- End wall of a small warehouse robot's welded steel chassis. It also carries the charging and service fittings.
- Datum: centre line and ground, in mm.
- Floor plate: top at 26.7, with 20 long slots at ±40. Side walls: outer faces at ±161.
- Two gussets outside, 4.76 thick, at ±67.6, with 20 long tabs at heights 46 and 92.
- Outer panel: screws from inside at ±146, heights 91 and 144.
- Charging studs at ±14, height 121; their block's M4 screws at ±39.
- Fuse holder 36 x 22 at (106, 116), M4 screws 19 above and below. 16 mm switch at (142, 116). Cable passage at (-50, 78).
- Converter inside: M4 at -143 and -81, height 106.
- The 57 kg robot is hoisted by its two end walls; two hooks may carry it all, 280 N each.
- A bracket's legs, at ±67.6, hook over the top edge at 165.
- 1,000 a year.

Everything here is a hole or an edge in one plane, so the wall is a flat laser-cut blank with no bends. S235 welds to the rest of the chassis; the sheet is 2.66 mm. Two tabs drop into the floor plate and set the wall before welding. Slots with 0.2 mm play do the same for the gussets.

Two 18 mm holes at ±86, height 148, take the hoist's hooks. Above each remain 8 mm of sheet: 280 / (2 x 8 x 2.66) = 6.6 MPa in shear, so no separate lifting lug is needed.

The M4 points are 5.4 mm holes for clinch nuts, because the sheet is too thin for a good thread. One slot, 56 x 22 mm, passes both charging studs clear of the steel. The fuse holder has its own window, and the switch and cable get 16.2 mm holes. Three further windows lie near the foot.

The model, in build123d:

```python
"""Rear bulkhead."""

from build123d import *

STEEL = 2.66
PLATE = 4.76
CLINCH = {4: (5.4, 7.9, 2), 6: (8.7, 11, 4)}  # self-clinching nuts: hole, body and its height
TAB, TAB_PLAY = 20, 0.2  # tabs that locate welded sheets
SEAM = 0.3
BAR_Z = 144
BUTTON_HOLE = 16.2
PORT_Z = 121
FLAP_Y = 121
FLAP_Z = 116
PANEL_BOSSES = [(s * 146, z) for z in (91, BAR_Z) for s in (1, -1)]
BASE_Z = 24
FLOOR_Z = BASE_Z + STEEL
SIDE_Y = 161
END_X = 267
BULKHEAD_Z = 165
END_OUT = END_X + STEEL
END_TABS = (-40, 40)
BRACKET_Y = 70
TOWER_RIB_TABS = (46, 92)
EYE_D, EYE_AT = 18, (86, 148)  # lifting eyes, two in each bulkhead
CONVERTER_AT, CONVERTER_SCREWS = (-112, 106), 62
SWITCH_AT, FUSE_AT = (FLAP_Y + 21, FLAP_Z), (FLAP_Y - 15, FLAP_Z)  # both behind the service flap
FUSE = (36, 22, 12)
FUSE_SCREWS = 38
EDGE_LEAD_AT = (-50, 78)
CONTACT_Y = 14
CONTACT_SCREW_Y = 39
CUT = Mode.SUBTRACT


def patch(u0, u1, v0, v1, r=0, mode=Mode.ADD):
    """A rectangle from u0 to u1 and v0 to v1 in the sketch at hand."""
    with Locations(((u0 + u1) / 2, (v0 + v1) / 2)):
        return RectangleRounded(abs(u1 - u0), abs(v1 - v0), r, mode=mode) if r else Rectangle(abs(u1 - u0), abs(v1 - v0), mode=mode)


def turned(*points):
    """The solid that an outline of (radius, z) sweeps about z."""
    with BuildPart() as part:
        with BuildSketch(Plane.XZ):
            Polygon(*points, align=None)
        revolve(axis=Axis.Z)
    return part.part


def holes(face, spots, d, depth, lead_in=0):
    """Flat-bottomed or through holes that go from the plane face into the part at hand."""
    mouth = [(d / 2 + lead_in, 0), (d / 2, -lead_in)] if lead_in else [(d / 2, 0)]
    tool = turned((0, 0), *mouth, (d / 2, -depth), (0, -depth))
    add([face.location * Pos(*spot) * tool for spot in spots], mode=CUT)


def rear(x):
    return Plane.YZ.offset(x)


def tab_slots(spots, along, across):
    with Locations(*spots):
        Rectangle(along + TAB_PLAY, across + TAB_PLAY, mode=CUT)


def bulkhead_sketch(bosses):
    with BuildSketch() as wall:
        patch(-SIDE_Y, SIDE_Y, FLOOR_Z, BULKHEAD_Z)
        fillet(wall.vertices().group_by(Axis.Y)[-1], 8)
        for y in END_TABS:
            patch(y - TAB / 2, y + TAB / 2, BASE_Z + SEAM, FLOOR_Z)
        with Locations(*bosses):
            Circle(2, mode=CUT)
        with Locations(*[(s * EYE_AT[0], EYE_AT[1]) for s in (1, -1)]):
            Circle(EYE_D / 2, mode=CUT)
    return wall.sketch


BLOCK_TAPS = [(s * CONTACT_SCREW_Y, PORT_Z) for s in (1, -1)]
CONVERTER_TAPS = [(CONVERTER_AT[0] + s * CONVERTER_SCREWS / 2, CONVERTER_AT[1]) for s in (1, -1)]
FUSE_TAPS = [(FUSE_AT[0], FUSE_AT[1] + s * FUSE_SCREWS / 2) for s in (1, -1)]
TOWER_RIB_Y = BRACKET_Y - PLATE / 2

with BuildPart() as bulkhead:
    with BuildSketch(rear(END_X)):
        add(bulkhead_sketch(PANEL_BOSSES))
        patch(-2 * CONTACT_Y, 2 * CONTACT_Y, PORT_Z - 11, PORT_Z + 11, 6, CUT)
        for y0, y1 in ((-146, -84), (-52, 52), (84, 146)):
            patch(y0, y1, 36, 56, 8, CUT)
        tab_slots([(s * TOWER_RIB_Y, z) for z in TOWER_RIB_TABS for s in (1, -1)], PLATE, TAB)
        tab_slots([FUSE_AT], FUSE[0] + TAB_PLAY, FUSE[1] + TAB_PLAY)
        with Locations(SWITCH_AT, EDGE_LEAD_AT):
            Circle(BUTTON_HOLE / 2, mode=CUT)
    extrude(amount=STEEL)
    holes(rear(END_OUT), BLOCK_TAPS + CONVERTER_TAPS + FUSE_TAPS, CLINCH[4][0], STEEL)

result = bulkhead.part
```
